The rocker passes a pushrod's motion to a valve in a small four-stroke engine. Take the pivot axis as datum. The pushrod's cap and the valve's 5 mm stem lie 34.5 mm to either side, and both end 5 mm below the axis. Each moves 6 mm, 3,000 times a minute.

The pivot is a hardened 8 mm shaft with 10 mm of free length. The rocker turns on it in a bronze bush of 10 mm outside diameter that has an oil hole. The cover's ceiling is 13 mm above the axis.

Expect up to 1 kN on an arm. Oil arrives as spray. Inlet and exhaust sides should share one part; 480 a year.

Equal arms and equal heights allow a symmetrical lever that can be turned over for either valve. I mill it from flat bar, 9.8 mm thick, which leaves 0.2 mm of play on the shaft.

Both ends are round pads of 5 mm radius, centred level with the pivot. As the lever swings 10°, the contact moves only 34.5 × (1 - cos 10°) = 0.5 mm across the stem. The rising pad reaches 11 mm above the axis and clears the cover.

The arms are 7 mm high. At the hub's edge the load has a lever of 26.5 mm: 26.5 N m on 80 mm³ is about 330 MPa. That, and the rubbing pads, call for hardened 42CrMo4.

The hub is 16 mm across, with 5 mm fillets into the arms. Its 10 mm bore is ground for the bush, and a 2 mm hole leads oil to it.

CAD program (FreeCAD, mm):

```python
"""Rocker, lying on its side: the pivot axis is z, the arms run along y, and the brief's heights run along x."""

import math

import FreeCAD as App
import Part
from FreeCAD import Vector

CAM_MODULE = 2
CRANK_GEAR_TEETH = 23
CAM_GEAR_TEETH = 46
CAM_Z = CAM_MODULE * (CRANK_GEAR_TEETH + CAM_GEAR_TEETH) / 2
ROCKER_BORE = 10
ROCKER_W = 9.8
VALVE_TIP = 227
ROCKER_AT = 232
HUB_R = 8
ARM_W = 7
INSIDE_R = 5


def arc_mid(centre, a, b, radius):
    """The middle of the short arc from a to b."""
    return centre + ((a - centre) + (b - centre)).normalize() * radius


pad = ROCKER_AT - VALVE_TIP

# One quarter of the outline: hub, inside fillet, arm, inside fillet, pad
x = ARM_W / 2 + INSIDE_R
tip = Vector(0, CAM_Z / 2, 0)
hub_fillet = Vector(x, math.sqrt((HUB_R + INSIDE_R) ** 2 - x ** 2), 0)
pad_fillet = Vector(x, CAM_Z / 2 - math.sqrt((pad + INSIDE_R) ** 2 - x ** 2), 0)
p1 = hub_fillet * (HUB_R / (HUB_R + INSIDE_R))
p2 = Vector(ARM_W / 2, hub_fillet.y, 0)
p3 = Vector(ARM_W / 2, pad_fillet.y, 0)
p4 = tip + (pad_fillet - tip) * (pad / (pad + INSIDE_R))
m12 = arc_mid(hub_fillet, p1, p2, INSIDE_R)
m34 = arc_mid(pad_fillet, p3, p4, INSIDE_R)
quarter = [p1, m12, p2, p3, m34, p4]

# Counterclockwise round the outline, one arm at a time
edges = []
for s in (1, -1):
    a, ab, b, c, cd, d = [Vector(s * p.x, s * p.y, 0) for p in quarter]
    e, ef, f, g, gh, h = [Vector(-s * p.x, s * p.y, 0) for p in reversed(quarter)]
    edges += [
        Part.Arc(Vector(a.x, -a.y, 0), Vector(s * HUB_R, 0, 0), a).toShape(),
        Part.Arc(a, ab, b).toShape(),
        Part.LineSegment(b, c).toShape(),
        Part.Arc(c, cd, d).toShape(),
        Part.Arc(d, Vector(0, s * (CAM_Z / 2 + pad), 0), e).toShape(),
        Part.Arc(e, ef, f).toShape(),
        Part.LineSegment(f, g).toShape(),
        Part.Arc(g, gh, h).toShape(),
    ]

side = Part.Face(Part.Wire(edges))
rocker = side.extrude(Vector(0, 0, ROCKER_W))
rocker = rocker.cut(Part.makeCylinder(ROCKER_BORE / 2, 10))
rocker = rocker.cut(Part.makeCylinder(1, 5, Vector(8, 0, ROCKER_W / 2), Vector(-1, 0, 0)))  # oil hole

result = rocker
Part.show(result)
```
